A wheel with three soft fingers takes 40 mm balls (up to 40.6) from a heap and pushes them up a column. Its housing is split along the ball path; design the right half.

Datum: the wheel's axis, in the split plane; x right, y back, z up.

- Ball centres run round the axis at 30 mm radius, then up at y 30. Fingers are 10 wide.
- Balls drop in ahead of the wheel, from z 10.
- Shaft bush: 10 mm body, flange seated at x 28.
- Foot on a floor at z -64.5; screws from below at x 27.5, y -64 and 44.
- Column socket on top at z 75; screws at x 27.5, y 10 and 50.
- Collector plate at z 10; screw at x 27.5, y -70.
- A flat gear plate lies against the outer side, with four screws. It has a 15.15 mm hole on the wheel's axis, for the bearing boss to pass through.
- A jammed finger pushes with up to 20 N.
- All screws are 2.9 mm tapping screws. 4,000 a year.

Balls must run freely, but never two abreast. The channel is 43 mm wide in all, so this half's side wall stands 21.5 mm from the split. I mould it in ABS. Split along the ball path, the half draws straight off its core, with 0.6 degrees of draft on the track. Only the five screw holes in the lugs lie across the draw: side pins form them, two from below and three from above.

- The track lies at 51.5 mm radius round the wheel and then rises straight.
- A straight chute falls to it at 39 degrees from 92 mm ahead. A ball that a finger pushes back can ride up it.
- On the riser's front side a thin wall strips the balls off the wheel. A slot in it lets the fingers through.
- Six small crush ribs grip the bush, so its bore needs no tight tolerance.
- Four bosses take screws from both ends: the other half from the left, the gear plate from the right. Two have shallow sockets that line up the halves.
- Lugs outside the wall take the foot, collector and socket screws.

The model, in CadQuery:

```python
"""Right feeder half."""

import math
import cadquery as cq

DRAFT = 0.6
PILOT = 2.3
BOSS_D = 6.5
FLOOR_Z = 5.5
FEED_Z = 70
PICKUP_R = 30
CHANNEL, FEEDER_T = 21.5, 2.5  # half the width of the ball passage
FEEDER_X, TRACK_R = CHANNEL + FEEDER_T, PICKUP_R + CHANNEL
MOUTH_Y, MOUTH_TOP, RISER_TOP = -92, 10, 75
CHUTE_END = 220  # where the chute meets the round track
FEEDER_BOSSES = [(-66, -38), (46, -40), (61, 8), (MOUTH_Y - 7, 2.5)]
LUG_X, LUG_H = 27.5, 11
FOOT_LUGS, MOUTH_LUG, TOP_LUGS = (-64, 44), -70, (PICKUP_R - 20, PICKUP_R + 20)
BUSH_X = 28
FINGER_W = 10
FINGER_SLOT = 38
COLLECTOR = [(0, 31, MOUTH_Y - 4, -25, 6), (26, 72.5, -169.5, 70.5, 46.5)]


def polar(radius, angle):
    return radius * math.cos(math.radians(angle)), radius * math.sin(math.radians(angle))


def block(y0, y1, z0, z1, start, end, draft=0):
    """A rectangle extruded along x from start to end, narrowing by the draft."""
    return (
        cq.Workplane("YZ", origin=(start, (y0 + y1) / 2, (z0 + z1) / 2))
        .rect(abs(y1 - y0), abs(z1 - z0))
        .extrude(end - start, taper=draft)
    )


def pegs(d, start, end, spots=((0, 0),), draft=0, on="YZ"):
    """Rounds of diameter d at start, narrowing by the draft toward end."""
    return (
        cq.Workplane(on)
        .workplane(offset=start)
        .pushPoints(list(spots))
        .circle(d / 2)
        .extrude(end - start, taper=draft)
    )


def pilots(start, end, spots, on="YZ"):
    """Cored holes for the 2.9 tapping screws."""
    return pegs(PILOT + 0.1, start, end, spots, DRAFT, on)


FEEDER_FOOT = FLOOR_Z - FEED_Z
FEEDER_LUGS = [
    *((y, FEEDER_FOOT, 1) for y in FOOT_LUGS),
    (MOUTH_LUG, MOUTH_TOP, -1),
    *((y, RISER_TOP, -1) for y in TOP_LUGS),
]
FEEDER_SIDE = [
    (-82, FEEDER_FOOT), (55, FEEDER_FOOT), (55, -4), (67, 2), (67, 14), (55, 20),
    (55, RISER_TOP), (5, RISER_TOP), (5, MOUTH_TOP + 8), (COLLECTOR[0][3], MOUTH_TOP),
    (MOUTH_Y - 14, MOUTH_TOP), (MOUTH_Y - 14, -3), (-95, -3), (-82, -12),
]


def track():
    """The wall that the balls run on: down the chute, round the pickup wheel and up the riser. The chute meets the round in a blunt ridge of 11 degrees, not in a hollow corner: a ball that a finger pushes back rides up it."""
    outer, front, top = TRACK_R + FEEDER_T, MOUTH_Y - FEEDER_T, MOUTH_TOP - 0.1
    lip, under = polar(TRACK_R, CHUTE_END), polar(outer, CHUTE_END)

    def beyond(start, end):
        """The line from start to end, run on a little into the round."""
        return tuple(e + 0.12 * (e - s) for s, e in zip(start, end))

    chute = (
        cq.Workplane("YZ", origin=(CHANNEL, 0, 0))
        .polyline([
            (front, top - 1.3),
            beyond((front, top - 1.3), under),
            beyond((MOUTH_Y, top), lip),
            (MOUTH_Y, top),
            (front, top),
        ])
        .close()
        .extrude(-CHANNEL, taper=DRAFT)
    )
    # the part of the round below the riser, ending inside the chute
    sector = (
        cq.Workplane("YZ")
        .polyline([
            (0, 0), (60, 0), (60, -60), (-60, -60),
            polar(outer + 2, CHUTE_END - 5), polar(TRACK_R - 1.5, CHUTE_END + 3),
        ])
        .close()
        .extrude(CHANNEL)
    )
    inner = TRACK_R + CHANNEL * math.tan(math.radians(DRAFT))
    riser = block(TRACK_R, outer, -5, RISER_TOP - 0.1, CHANNEL, 0, DRAFT).cut(
        block(TRACK_R - 5, outer + 5, -10, 0, -1, CHANNEL + 1)
    )
    return (
        pegs(2 * outer, CHANNEL, 0, draft=DRAFT)
        .intersect(sector)
        .union(chute)
        .cut(pegs(2 * inner, 0, CHANNEL, draft=DRAFT))
        .union(riser)
    )


def screw_lug(y, z, way):
    tip = LUG_X + BOSS_D / 2
    return (
        cq.Workplane("XY", origin=(0, 0, z))
        .polyline([(FEEDER_X, y - 3.3), (tip, y - 3.1), (tip, y + 3.1), (FEEDER_X, y + 3.3)])
        .close()
        .extrude(way * LUG_H)
        .edges("|Z")
        .edges(">X")
        .fillet(2.8)
        .intersect(block(y - 5, y + 5, z, z + way * LUG_H, FEEDER_X, 35, DRAFT))
        .cut(pilots(z, z + way * LUG_H, [(LUG_X, y)], "XY"))
    )


# side wall
part = (
    cq.Workplane("YZ", origin=(CHANNEL, 0, 0))
    .polyline(FEEDER_SIDE)
    .close()
    .extrude(FEEDER_T)
)
part = part.edges("|X").edges(">Y").fillet(3)
part = part.edges("|X").edges("<Y").edges("<Z").fillet(3)

# track and stripper
stripper = PICKUP_R - CHANNEL
part = (
    part.union(track())
    .union(block(stripper - FEEDER_T, stripper, 14, RISER_TOP - 0.1, CHANNEL, 0, DRAFT))
    .cut(block(0, 12, 0, FINGER_SLOT, 0, FINGER_W / 2 + 2, 1))
)

# bearing boss
part = (
    part.union(pegs(15.05, FEEDER_X, BUSH_X, draft=DRAFT))
    .cut(pegs(10.06, CHANNEL, BUSH_X))
    .union(pegs(1.2, CHANNEL, BUSH_X - 1, [polar(5.5, angle) for angle in range(0, 360, 60)]))  # crush ribs for the bush
)

# screw lugs
for y, z, way in FEEDER_LUGS:
    part = part.union(screw_lug(y, z, way))

# screw bosses between the halves
part = part.union(pegs(BOSS_D + 0.5, CHANNEL, 0, FEEDER_BOSSES, DRAFT))
for mouth in (0, FEEDER_X):
    part = part.cut(pilots(mouth, FEEDER_X / 2, FEEDER_BOSSES))
part = part.cut(pegs(4.8, 0, 1.7, FEEDER_BOSSES[::2]))

result = part
```
